One side of a robot's wrist: it carries the head's far bearing and a belt drive. The origin is the wrist axis, x points away from the forearm, z outward from the middle.

The forearm's face is at z = 62, with M10 at x = -113 (y ±37) and -158 (±35), and 10 mm pins at -136 (±35). A bearing 50 x 65 x 7 for the head starts at z = 62. A gearbox bolts on at x = -101.9, z = 62: pilot 20, four M4 on 30 mm at 45 degrees to x, one 4 mm pin on radius 16 toward the wrist, all turned 3 degrees clockwise as seen from outside. Its 15 mm shaft needs a needle bearing, 21 x 16, close to the pulley.

Pulleys of 20 and 28 teeth, 5 mm pitch, lie at z = 91 to 103, on that shaft and on the wrist axis; a 15 x 28 x 7 bearing supports the latter. An idler swings on an M5 screw at (-62.5, 8.5). A cover closes the belt. Journal load 6 kN. Ten a year.

Three bearing seats and a gearbox pilot lie on two parallel axes, so I mill the cheek from 6061 plate in two set-ups and tumble its edges. It fills z = 62 to 108, which just covers the pulleys.

The outline is a 75 mm radius round the wrist, narrowing to 94 mm at the forearm. There the outer face slopes down to a 3 mm edge.

From inside come the head bearing's seat, 7 mm deep, and a 60 mm relief behind it. From outside, an 18 mm pocket holds belt and idler. The needle bearing is pressed in 6 mm under the small pulley. The belt pulls 20 mm outside its middle and the gearbox's own bearing lies 27 mm inside it, so it carries 47/27 = 1.7 times the belt's pull and leaves the gearbox 0.7 times, the other way. Its seat lies in a 39 mm recess that also takes the gearbox's screw heads.

The wrist pulley's bearing sits in a plain bore with 0.01 mm of play and can slide, so it never loads the shaft lengthwise. The M10 heads are sunk 25 mm. Fourteen M3 threads take the cover.

The model, in CadQuery:

```python
"""Roll cheek."""

import math
import cadquery as cq

PITCH = {3: 0.5, 4: 0.7, 5: 0.8, 6: 1, 8: 1.25, 10: 1.5, 12: 1.75, 14: 2, 20: 2.5}
CLEAR = {3: 3.4, 4: 4.5, 5: 5.5, 6: 6.6, 8: 9, 10: 11, 12: 13.5, 14: 15.5}
SINK = {4: 8, 5: 10, 6: 11, 8: 14, 10: 17, 12: 19, 14: 22}  # counterbores
THREAD = {3: 8, 5: 10, 6: 16, 8: 18, 10: 22, 12: 24}  # depth of blind threads
LEAD_IN = 0.5
DOWEL_DEPTH = 14
BEARING_PRESS = 0.01
DOWEL_PRESS = 0.03
B6810 = (50, 65, 7)
B6902 = (15, 28, 7)
ANGLE_PILOT = 20
ANGLE_CIRCLE = 30
WRIST_DOWEL, ANGLE_DOWEL_R = 4, 16  # a diamond pin aims the gearbox
SHAFT_TILT = 3
CHEEK_IN, CHEEK_OUT, CHEEK_R, CHEEK_ROOT, CHEEK_HALF, CHEEK_RAMP, CHEEK_EDGE, CHEEK_TIP = 62, 108, 75, -195, 47, -147, 12, 3
CHEEK_SCREWS, CHEEK_DOWELS, CHEEK_SINK = [(x, s * y) for x, y in ((-113, 37), (-158, 35)) for s in (1, -1)], [(-136, 35), (-136, -35)], 25
BELT_SPAN = 101.9
IDLER_AT = (-66, 8.5)
IDLER_THROW = 3.5
IDLER_THREAD = 13
BELT_FLOOR = 90
BELT_ROOM = (21, 26)
HEAD_RELIEF = (60, 2)
ANGLE_SINK = 5
ANGLE_RECESS = 39
BEARING_SLIDE = 0.01
HK1516 = (15, 21, 16)
NEEDLE_PRESS = 0.03


def sin(a):
    return math.sin(math.radians(a))


def cos(a):
    return math.cos(math.radians(a))


def circle_of(n, d, first=0):
    return [(d / 2 * cos(first + 360 * k / n), d / 2 * sin(first + 360 * k / n)) for k in range(n)]


def clusters(r, offsets, middles):
    return [(r * cos(a + b), r * sin(a + b)) for a in middles for b in offsets]


def moved(points, dx):
    return [(x + dx, y) for x, y in points]


BELT_COVER_HOLES = [*clusters(35, range(-105, 106, 35), (0,)), *moved(clusters(26, range(-90, 91, 45), (180,)), -BELT_SPAN), (-38, 31.5), (-38, -31.5)]


def rods(points, d, z0, z1):
    return cq.Workplane("XY", origin=(0, 0, z0)).pushPoints(points).circle(d / 2).extrude(z1 - z0)


def seat(d, mouth, floor, x=0):
    """A bore with a lead-in at its mouth."""
    way = 1 if floor > mouth else -1
    return (
        cq.Workplane("XZ", origin=(x, 0, 0))
        .polyline([(0, mouth), (d / 2 + LEAD_IN, mouth), (d / 2, mouth + way * LEAD_IN), (d / 2, floor), (0, floor)])
        .close()
        .revolve(360, (0, 0), (0, 1))
    )


def tight(bearing):
    """The bore that a bearing is pressed into."""
    return bearing[1] - BEARING_PRESS


def tapped(points, d, top, depth=None):
    """A blind thread, with the tap drill running on for two and a half pitches."""
    depth, pitch = depth or THREAD[d], PITCH[d]
    drill = round(d - pitch + 0.01, 1)
    return rods(points, d, top, top - depth).union(rods(points, drill, top, top - depth - 2.5 * pitch))


def reamed(points, d, bottom):
    """A blind dowel hole; the drill goes a little deeper than the reamer."""
    drill = round(d - 0.3, 1)
    return rods(points, d, bottom, bottom + DOWEL_DEPTH).union(rods(points, drill, bottom, bottom + DOWEL_DEPTH + 1))


IDLER_SCREW = (IDLER_AT[0] + IDLER_THROW, IDLER_AT[1])


def belt_runs(radii, idler=IDLER_AT):
    """The straight runs round circles on the small pulley, the idler and the large pulley."""
    wheels, runs = list(zip(((-BELT_SPAN, 0), idler, (0, 0)), radii)), []
    for ((ax, ay), ra), ((bx, by), rb) in zip(wheels, wheels[1:] + wheels[:1]):
        dx, dy = bx - ax, by - ay
        side = math.degrees(math.atan2(dy, dx) + math.acos((ra - rb) / math.hypot(dx, dy)))
        runs.append(((ax + ra * cos(side), ay + ra * sin(side)), (bx + rb * cos(side), by + rb * sin(side))))
    return runs


def belt_room():
    """It leaves the idler its whole swing."""
    small, large = BELT_ROOM
    runs = belt_runs((small, small, large), IDLER_SCREW)
    loop = cq.Workplane("XY", origin=(0, 0, BELT_FLOOR)).moveTo(*runs[0][0])
    for (_, b), (c, _) in zip(runs, runs[1:] + runs[:1]):
        loop = loop.lineTo(*b).tangentArcPoint(c, relative=False)
    return loop.close().extrude(CHEEK_OUT - BELT_FLOOR)


def cheek_outline(z):
    reach = math.hypot(CHEEK_ROOT, CHEEK_HALF)
    angle = math.degrees(math.atan2(CHEEK_HALF, CHEEK_ROOT) - math.acos(CHEEK_R / reach))
    x, y = CHEEK_R * cos(angle), CHEEK_R * sin(angle)
    return (
        cq.Workplane("XY", origin=(0, 0, z))
        .moveTo(x, y)
        .lineTo(CHEEK_ROOT, CHEEK_HALF)
        .lineTo(CHEEK_ROOT, -CHEEK_HALF)
        .lineTo(x, -y)
        .threePointArc((CHEEK_R, 0), (x, y))
        .close()
    )


def angle_holes(turn=0):
    return circle_of(4, ANGLE_CIRCLE, 45 + turn)


def angle_dowel(turn=0):
    return circle_of(1, 2 * ANGLE_DOWEL_R, turn)


PULLEY_BORE = B6902[1] + BEARING_SLIDE
NEEDLE_BORE, NEEDLE_TOP = HK1516[1] - NEEDLE_PRESS, BELT_FLOOR - ANGLE_SINK
NEEDLE_FLOOR = NEEDLE_TOP - HK1516[2] - 0.5  # the cup is pressed in flush, and must not touch the floor


def cheek(tilt):
    """All but the head bearing's seat and relief; tilt is how the gearbox is turned, in degrees."""
    ramp = (
        cq.Workplane("XZ")
        .polyline([(CHEEK_ROOT, CHEEK_IN + CHEEK_TIP), (CHEEK_RAMP, CHEEK_OUT), (CHEEK_ROOT, CHEEK_OUT)])
        .close()
        .extrude(CHEEK_R, both=True)
    )
    return (
        cheek_outline(CHEEK_IN)
        .extrude(CHEEK_OUT - CHEEK_IN)
        .faces(">Z")
        .edges("not <X")
        .fillet(CHEEK_EDGE)
        .cut(ramp)
        .cut(belt_room())
        .cut(seat(PULLEY_BORE, BELT_FLOOR, CHEEK_IN))
        .cut(tapped([IDLER_SCREW], 5, BELT_FLOOR, IDLER_THREAD))
        .cut(rods([(-BELT_SPAN, 0)], ANGLE_PILOT, CHEEK_IN, BELT_FLOOR))
        .cut(reamed(moved(angle_dowel(tilt), -BELT_SPAN), WRIST_DOWEL - DOWEL_PRESS, CHEEK_IN))
        .cut(rods([(-BELT_SPAN, 0)], ANGLE_RECESS, BELT_FLOOR, NEEDLE_TOP))  # room for the heads of the gearbox's screws
        .cut(seat(NEEDLE_BORE, NEEDLE_TOP, NEEDLE_FLOOR, -BELT_SPAN))
        .cut(rods(moved(angle_holes(tilt), -BELT_SPAN), CLEAR[4], BELT_FLOOR, CHEEK_IN))
        .cut(rods(CHEEK_SCREWS, CLEAR[10], CHEEK_OUT, CHEEK_IN))
        .cut(rods(CHEEK_SCREWS, SINK[10], CHEEK_OUT, CHEEK_OUT - CHEEK_SINK))
        .cut(rods(CHEEK_DOWELS[:1], 10, CHEEK_OUT, CHEEK_IN))
        .cut(rods(CHEEK_DOWELS[1:], 10 - DOWEL_PRESS, CHEEK_OUT, CHEEK_IN))  # the diamond pin is pressed in here
        .cut(tapped(BELT_COVER_HOLES, 3, CHEEK_OUT))
    )


result = (
    cheek(-SHAFT_TILT)
    .cut(seat(tight(B6810), CHEEK_IN, CHEEK_IN + B6810[2]))
    .cut(rods([(0, 0)], HEAD_RELIEF[0], CHEEK_IN, CHEEK_IN + B6810[2] + HEAD_RELIEF[1]))
)
```
